Loose cables lie above the castors of a shop robot and must never reach a turning wheel. Design the cover for one castor; 400 are needed a year. The castor swivels in an 82 mm hole in a 10 mm plate. Measured from the plate's top on the swivel axis, its head is 36 across and hangs from a bracket whose underside is 22 up. The wheel, 50 × 18, trails by 15 with its axle 19 below. The bracket is 40 wide and 4 thick; it comes down on one side, with its inner face 36 from the axis, and runs outward along the plate. The cover goes in from above before the bracket and carries only the cables' weight.

With only cables to hold off, a thin cone is enough: wide at the hole, narrow at the castor's head. I print it in PA12, with a wall of 2.7 mm in the cone, since 400 pieces with a notch and a lip do not pay for a mould.

A lip 81.4 across drops into the 82 mm hole and centres it. A rim 85 across rests on the plate, ready for bonding. The wall then leans in at 45° to a 38 mm opening, 1 mm clear of the head all round. Its top ends 0.3 under the bracket, which closes it.

On the bracket's side the cone is notched 40.6 wide. The notch alone would leave the curved wall running out to thin slivers near the plate, so the wall is cut away completely there up to 6 mm, and ends blunt.

CAD program (CadQuery, mm):

```python
"""Castor hood. A cone over a castor's well, which keeps leads off the castor; the bracket closes its top and its notch. Below the notch its wall is opened to the bracket's width, and ends blunt."""

import cadquery as cq

JOINT = 0.3  # gap to the hole's wall and to the bracket
CHASSIS_Z = 34
CHASSIS_T = 10
CHASSIS_TOP = CHASSIS_Z + CHASSIS_T
COVER_WALL = 2
CASTOR_H = 66
CASTOR_HEAD = 36
CASTOR_WELL = 82
HOOD_RIM = 1.5
HOOD_ARCH = 6
MOUNT_W = 40
MOUNT_RISER = 36

FAR = 300  # beyond the hood

wall, lip, rim = COVER_WALL, CASTOR_WELL / 2 - JOINT, CASTOR_WELL / 2 + HOOD_RIM
top, neck, mouth, notch = CASTOR_H - CHASSIS_TOP - JOINT, CASTOR_HEAD / 2 + 1, lip - wall, MOUNT_W / 2 + JOINT
riser = MOUNT_RISER - JOINT

outside = [(lip, -wall), (lip, 0), (rim, 0), (rim, wall), (rim + wall - top, top)]
inside = [(mouth, -wall), (mouth, top + neck - mouth), (neck, top)]
hood = cq.Workplane("XZ").polyline(outside + inside[::-1]).close().revolve(360, (0, 0, 0), (0, 1, 0))

opening = (
    cq.Workplane("XZ")
    .polyline([(0, -wall), (FAR, -wall), (FAR, top), (riser, top), (riser, HOOD_ARCH), (0, HOOD_ARCH)])
    .close()
    .extrude(notch, both=True)
)

result = hood.cut(opening)
```
